Needed 1,500 times a year, this gear wheel brings up to 222 N m, in either direction, to the last countershaft of a robot gearbox that runs in oil. Its seat on the shaft is 26.03 mm across and 22 mm long, with a key 8 mm wide, 7 mm high and 18 mm long sunk 4 mm deep; taking the seat's lower end as zero, a shoulder of 28.5 mm lies there, a large gear turns 3 mm below it, and a roller bearing of 25 by 52 mm, whose outer ring stands still, begins at 22 mm. The driving pinion has 17 teeth of module 1.5 at 20°, lies 78 mm away and spans −2 to 16 mm; the mesh keeps 0.07 mm of backlash, as flanks stay unground.

The centre distance gives 87 teeth. At peak the tooth force is 222 / 0.0653 = 3.4 kN. On a face of 14 mm that makes about 380 MPa at the root, so the wheel is 16MnCr5, hobbed and case hardened. The face lies 2 mm inside the pinion's at both ends, so axial tolerances cost no contact.

The key alone cannot carry the torque: 17 kN on a flank of 10 by 3 mm would be 570 MPa. The bore is therefore ground to 26.00 mm, for 0.03 mm of interference, which holds about 250 N m at a friction of 0.12. That needs the whole 22 mm of seat, so a hub runs on past the teeth to the bearing. At 42 mm across it stays inside the bore of the standing outer ring and touches only the inner one. The disc between hub and teeth is left solid.

The model, in build123d:

```python
"""Slow wheel. z counts from the back of the gearbox's case: the seat's lower end, the brief's zero, lies at z = 54."""

import math
from collections import namedtuple
from functools import cache
from build123d import *

DRAFT = 1.5
LEAD_IN = 0.5
KEYS = {3: (3, 1.8), 4: (4, 2.5), 5: (5, 3), 8: (7, 4)}  # DIN 6885 by width: height, depth in the shaft
Stage = namedtuple("Stage", "module pinion wheel play shift", defaults=[0])
MAIN_STAGES = Stage(1, 23, 91, 0.07), Stage(1.5, 17, 87, 0.07), Stage(2, 17, 130, 0.08)  # axes 1 to 3: 154.8 to 1
PRESSURE_ANGLE = 20


def polar(r, angle, about=(0, 0)):
    return about[0] + r * math.cos(math.radians(angle)), about[1] + r * math.sin(math.radians(angle))


def lean(height, angle=DRAFT):
    return height * math.tan(math.radians(angle))


COUNTER_HIGH_Z = 76
SLOW_WHEEL_TEETH = (54, 68)
SLOW_SEAT = (26, 54, COUNTER_HIGH_Z)
SLOW_KEY = (8, 18)


def level(z, plane=Plane.XY):
    return plane.offset(z)


def hull(*discs):
    """The outline of a belt round discs (x, y, r), given counter-clockwise."""
    normals = []
    for (x0, y0, r0), (x1, y1, r1) in zip(discs, discs[1:] + discs[:1]):
        normals.append(math.degrees(math.atan2(y1 - y0, x1 - x0) - math.acos((r0 - r1) / math.hypot(x1 - x0, y1 - y0))))
    edges = []
    for k, disc in enumerate(discs):
        start, end, following = normals[k - 1], normals[k], discs[(k + 1) % len(discs)]
        if disc[2]:
            edges.append(Edge.make_three_point_arc(*(polar(disc[2], a, disc) for a in (start, start + (end - start) % 360 / 2, end))))
        edges.append(Edge.make_line(polar(disc[2], end, disc), polar(following[2], end, following)))
    return Face(Wire(edges))


def outline(*corners):
    """A polygon; a corner (x, y, r) is rounded."""
    turn = sum(a[0] * b[1] - a[1] * b[0] for a, b in zip(corners, corners[1:] + corners[:1]))
    with BuildSketch() as sketch:
        Polygon(*[c[:2] for c in corners[::1 if turn > 0 else -1]], align=None)
        for corner in corners:
            if corner[2:]:
                fillet(sketch.vertices().sort_by_distance((*corner[:2], 0))[0], corner[2])
    return sketch.face()


def oblong(width, height, r=0, at=(0, 0)):
    return hull(*[(at[0] + sx * (width / 2 - r), at[1] + sy * (height / 2 - r), r) for sx, sy in ((1, 1), (-1, 1), (-1, -1), (1, -1))])


def pad(face, start, end, plane=Plane.XY, draft=0, mode=Mode.ADD):
    """Extrudes a sketch between two heights on a plane; with draft it narrows toward the end."""
    return extrude(level(start, plane) * face, end - start, dir=plane.z_dir, mode=mode) if not draft else drafted(face, start, end, plane, draft, mode)


def drafted(face, start, end, plane, draft, mode):
    solid = Solid.extrude_taper(face, (0, 0, abs(end - start)), draft)
    return add(level(start, plane) * (solid if end > start else solid.mirror(Plane.XY)), mode=mode)


def section(profile):
    """(radius, z) points of a turned profile given as (diameter, z) corners; a third number chamfers the corner, and a fourth is that chamfer's angle to the axis."""
    corners = [Vector(c[0] / 2, c[1]) for c in profile]
    points = []
    for k, corner in enumerate(corners):
        beside = (corners[k - 1], corners[(k + 1) % len(corners)])
        legs = [(p - corner).normalized() * profile[k][2] for p in beside] if profile[k][2:] else [Vector()]
        slope = lean(1, profile[k][3]) if profile[k][3:] else 1
        points += [corner + Vector(leg.X, leg.Y / slope) for leg in legs]
    return [(p.X, p.Y) for p in points]


def turned(profile, plane=Plane.XY, mode=Mode.ADD):
    half = plane * (Plane.XZ * outline(*section(profile)))
    return revolve(half, Axis(plane.origin, plane.z_dir), mode=mode)


def pilot(cut):
    """Diameter and depth of the hole that is drilled before a tap or a reamer."""
    if cut.kind == "tap":
        return round(cut.d - cut.pitch + 0.01, 1), cut.depth + 2 * cut.pitch
    return round(cut.d - 0.2, 1), cut.depth + 1


def cutter(cut):
    """What one feature takes away, at each of its spots."""
    if cut.sketch:
        return [Solid.extrude(cut.plane * cut.sketch, cut.plane.z_dir * -cut.side * cut.depth)]
    wall = [(cut.d + 2 * LEAD_IN, 0), (cut.d, -LEAD_IN)] if cut.kind == "seat" else [(cut.d, 0)]
    wall.append((cut.d, -cut.depth))
    if cut.kind in ("tap", "ream"):
        d, depth = pilot(cut)
        wall += [(d, -cut.depth), (d, -depth)]
    hole = Solid.revolve(Plane.XZ * outline(*section([(0, 0), *wall, (0, wall[-1][1] - 0.3 * cut.d * (cut.kind == "sink"))])), 360, Axis.Z)
    return [Plane(cut.plane.from_local_coords(spot), x_dir=cut.plane.x_dir, z_dir=cut.plane.z_dir * cut.side) * hole for spot in cut.spots]


def machine(cuts):
    """Cuts the listed features from the part in hand: faces, then bores, then holes."""
    for kinds in (("face", "pocket"), ("seat", "bore", "slot"), ("drill", "ream", "tap"), ("sink",)):
        if tools := [tool for cut in cuts if cut.kind in kinds for tool in cutter(cut)]:
            add(tools, mode=Mode.SUBTRACT)


Teeth = namedtuple("Teeth", "module count shift thinning start end")


def wheel_teeth(stage, span):
    return Teeth(stage.module, stage.wheel, -stage.shift, stage.play / 2, *span)


def tip_d(teeth):
    return teeth.module * (teeth.count + 2 + 2 * teeth.shift)


def gap_half_angle(module, count, shift, thinning, r):
    """Half the angle of the gap between two involute teeth, at radius r."""
    alpha = math.radians(PRESSURE_ANGLE)
    local = math.acos(min(module * count / 2 * math.cos(alpha) / r, 1))
    tooth = (math.pi / 2 + 2 * shift * math.tan(alpha) - thinning / module) / count + math.tan(alpha) - alpha - math.tan(local) + local
    return math.degrees(math.pi / count - tooth)


def hob(teeth):
    """Cuts involute teeth round z, with a tooth on +x."""
    m, count, shift = teeth[:3]
    root, top = m * (count / 2 - 1.25 + shift), tip_d(teeth) / 2 - 0.01
    foot = max(root, m * count / 2 * math.cos(math.radians(PRESSURE_ANGLE)))
    radii, pitch, edges = (root, foot, 0.55 * foot + 0.45 * top, top), 360 / count, []
    flank = lambda gap, side: [polar(r, (gap + 0.5) * pitch + side * gap_half_angle(m, count, shift, teeth.thinning, r)) for r in radii]
    for gap in range(count):
        falling, rising = flank(gap, -1), flank(gap, 1)
        edges += [Edge.make_three_point_arc(*falling[:0:-1]), *[Edge.make_line(a, b) for a, b in ((falling[1], falling[0]), (falling[0], rising[0]), rising[:2]) if a != b],
                  Edge.make_three_point_arc(*rising[1:]), Edge.make_three_point_arc(rising[3], polar(top, (gap + 1) * pitch), flank(gap + 1, -1)[3])]
    pad(Face(Wire.make_circle(top + 1), [Wire(edges)]), teeth.start, teeth.end, mode=Mode.SUBTRACT)


def keyway_top(d, width):
    return d / 2 + KEYS[width][0] - KEYS[width][1] + 0.2


def keyway(d, width, start, end):
    top = keyway_top(d, width)
    pad(oblong(top, width, at=(top / 2, 0)), start, end, mode=Mode.SUBTRACT)


Round = namedtuple("Round", "profile teeth cuts keyway", defaults=[None, (), None])


def round_part(piece):
    with BuildPart() as part:
        turned(piece.profile)
        machine(piece.cuts)
        if piece.keyway:
            heights = [corner[1] for corner in piece.profile]
            keyway(*piece.keyway, min(heights), max(heights))
        if piece.teeth:
            hob(piece.teeth)
    return part.part


def stepped(start, *steps, bore=0):
    """The profile of a shaft from z = start through steps (diameter, to), with a lead-in at both ends."""
    points, z = [], start
    for d, end in steps:
        points += [(d, z), (d, end)]
        z = end
    points[0], points[-1] = (*points[0], LEAD_IN), (*points[-1], LEAD_IN)
    lead = (LEAD_IN,) if bore else ()
    return [(bore, start, *lead), *points, (bore, z, *lead)]


def wheel(teeth, seat_size, hub_d, key):
    """A keyed wheel whose hub is as long as its seat, and narrower than the bore of the outer ring beside it."""
    d, start, end = seat_size
    steps = [(hub_d, teeth.start)] * (teeth.start > start) + [(tip_d(teeth), teeth.end), (hub_d, end)]
    return Round(stepped(start, *steps, bore=d), teeth, keyway=(d, key[0]))


def slow_wheel():
    return wheel(wheel_teeth(MAIN_STAGES[1], SLOW_WHEEL_TEETH), SLOW_SEAT, 42, SLOW_KEY)


@cache
def make_slow_wheel():
    return round_part(slow_wheel())


result = make_slow_wheel()
```
